Two of a quadcopter's four rotors turn clockwise seen from above, and each needs a propeller 177.8 mm across with 101.6 mm pitch that lifts 25 N at 21,500 rpm; 6,000 are needed a year, and the shop's moulds fill no stiff plastic under 1 mm. It sits on a flat 13 mm hub round an M5 shaft that stands 14 mm above the seat, and is clamped by a lock nut 6.2 mm high with an 11.2 mm flange. Pilots hit branches with it, outdoors, down to -10 °C.

Polycarbonate bends in a strike where more brittle plastics snap, and moulding gives the twisted blades in one shot.

Three blades share the lift at 8.3 N each. The chord is widest, 18.7 mm seen from above, at 35 mm radius. Thickness falls from about 4 mm at the hub to 1.13 mm at the tip, just above what the mould fills. For the same reason the trailing edge thins to 0.3 mm only over its last millimetre, which costs some efficiency. These thicknesses are measured along the shaft. The blade is tilted by 27° just before that taper at 25 mm radius, so 1 mm along the shaft would leave only 0.89 mm square to the blade, 0.11 mm less than the mould fills. Up to the taper the blade is therefore at least 1.13 mm thick along the shaft, and 1.13 × cos 27° is just over 1 mm.

At full speed a blade of about 2 g, centred 42 mm out, pulls with 425 N. Over some 23 mm² at the root that is 18.5 MPa. Lift adds bending, so an overspeed test is needed.

The hub is 7 mm high, so shaft thread shows 0.8 mm above the nut. Three curved pockets from below leave walls of 1.3 to 1.5 mm, which cool evenly. The blade roots, about 4 mm thick, cool last and can sink or hide voids where the pull is greatest, so the first mouldings must be cut open there. The gate sits on a web across the bore and goes when the bore is drilled to 5.1 mm. Under the blades only the lower mould half can form the hub's side, and a side that narrowed upward all the way would catch it by up to 0.07 mm. So the hub narrows by 1° both ways: toward the seat below 2.4 mm, and upward above 4.4 mm. Between these heights the lower half forms the side under each leading edge and the upper half forms it over each trailing edge. A lean either way would catch one of them, so the side stands straight there. These 2 mm have no draft, and the mould is polished there along its pull.

CAD program (build123d, mm):

```python
"""Clockwise propeller."""

import functools
import math
from build123d import *

DRAFT = 1
PROP_D, PROP_PITCH, BLADES = 177.8, 101.6, 3
PROP_HUB_D, PROP_HUB_H, PROP_BORE = 13.5, 7, 5.1  # standard M5 propeller seat; drilling the bore takes the mould's gate away
HUB_PARTING = (2.4, 4.4)  # heights of the blades' trailing and leading edges at the hub; both mould halves form its side between them
BLADE_ROWS = [(3.5, 5, -5, 5.4, 3.4, 1.6), (7.5, 4.7, -4.5, 4.1, 3.4, 2.9), (11, 5.3, -5, 3.3, 3.4, 4.1), (17, 7.4, -6.6, 2.6, 3.1, 5.7),
              (25, 9.6, -7.7, 2.2, 2.8, 7), (35, 10.7, -8, 1.8, 2.8, 7), (45, 10.7, -7.5, 1.55, 3, 7), (55, 10, -6.8, 1.35, 3.2, 7),
              (65, 8.7, -6, 1.2, 3.4, 7), (75, 7, -5.2, 1.13, 3.6, 7), (83, 5.2, -4.4, 1.13, 3.7, 7), (90, 3.2, -3.7, 1.13, 3.8, 7)]
BLADE_NOSE, BLADE_LAND, BLADE_CAMBER = 0.45, 0.3, 0.03
# The wall is along the shaft, and leaves 1 mm square to the blade where this tilts by 27 degrees
BLADE_WALL, BLADE_TAPER = 1.13, 1  # the mould fills no thinner polycarbonate, so the trailing edge's taper is short
HUB_CORE_R, HUB_CORE_W, HUB_CORE_ARC, HUB_CORE_DEPTH = 4.6, 1.5, 70, 5.4  # pockets under the hub
BLADE_TIP = [(83, 7), (87, 2.5), (90, -5)]


def outline(points):
    """A face through (x, y, corner radius) points."""
    with BuildSketch() as sketch:
        Polygon(*[p[:2] for p in points], align=None)
        for x, y, radius in points:
            if radius:
                fillet(sketch.vertices().sort_by_distance((x, y, 0))[0], radius)
    return sketch.sketch


def mean_line(row, t):
    """The point at the fraction t of a blade section's chord, from the leading edge."""
    r, lead, trail, _, middle, most = row
    chord = lead - trail
    rise = min(chord * PROP_PITCH / (2 * math.pi * r), most)
    return Vector(r, lead - t * chord, middle + rise * (0.5 - t) + 4 * BLADE_CAMBER * chord * t * (1 - t))


def blade_section(row):
    """A round nose, a cambered body that swells from the least wall to the row's thickness, and a taper to the trailing edge."""
    chord, stations = row[1] - row[2], (0, 0.1, 0.3, 0.55, 0.8, 1)
    first, last = BLADE_NOSE / chord, 1 - BLADE_TAPER / chord
    half = [Vector(0, 0, BLADE_WALL + (row[3] - BLADE_WALL) * 6.75 * s * (1 - s) ** 2) / 2 for s in stations]
    back, face = ([mean_line(row, first + s * (last - first)) + side * h for s, h in zip(stations, half)] for side in (1, -1))
    tail = [back[-1], *(mean_line(row, 1) + Vector(0, 0, side * BLADE_LAND / 2) for side in (1, -1)), face[-1]]
    return Face(Wire([Edge.make_spline(back, parameters=stations), *map(Edge.make_line, tail, tail[1:]),
                      Edge.make_spline(face, parameters=stations), Edge.make_three_point_arc(face[0], mean_line(row, 0), back[0])]))


def hub_cores():
    with BuildPart() as part:
        with BuildSketch():
            for k in range(BLADES):
                SlotArc(Edge.make_circle(HUB_CORE_R, start_angle=-HUB_CORE_ARC / 2, end_angle=HUB_CORE_ARC / 2).rotate(Axis.Z, (k + 0.5) * 360 / BLADES), HUB_CORE_W)
        extrude(amount=HUB_CORE_DEPTH, taper=DRAFT)
    return part.part


@functools.cache
def make_anticlockwise_propeller():
    cores = hub_cores()
    with BuildPart() as blade:
        loft([blade_section(row) for row in BLADE_ROWS])
        with BuildSketch():
            Circle(PROP_D / 2)
            add(outline([(*BLADE_TIP[0], 0), (*BLADE_TIP[1], 8), (*BLADE_TIP[2], 0), (PROP_D, 0, 0)]), mode=Mode.SUBTRACT)
        extrude(amount=2 * PROP_HUB_H, both=True, mode=Mode.INTERSECT)
    r, lean, (low, high) = PROP_HUB_D / 2, math.tan(math.radians(DRAFT)), HUB_PARTING
    with BuildPart() as part:
        with BuildSketch(Plane.XZ):  # the hub narrows both ways from the parting
            Polygon((0, 0), (r - low * lean, 0), (r, low), (r, high), (r - (PROP_HUB_H - high) * lean, PROP_HUB_H), (0, PROP_HUB_H), align=None)
        revolve(axis=Axis.Z)
        with PolarLocations(0, BLADES):
            add(blade.part)
        Hole(PROP_BORE / 2)
        add(cores, mode=Mode.SUBTRACT)
    return part.part


with BuildPart() as part:
    add(make_anticlockwise_propeller())
    mirror(about=Plane.XZ, mode=Mode.REPLACE)

result = part.part
```
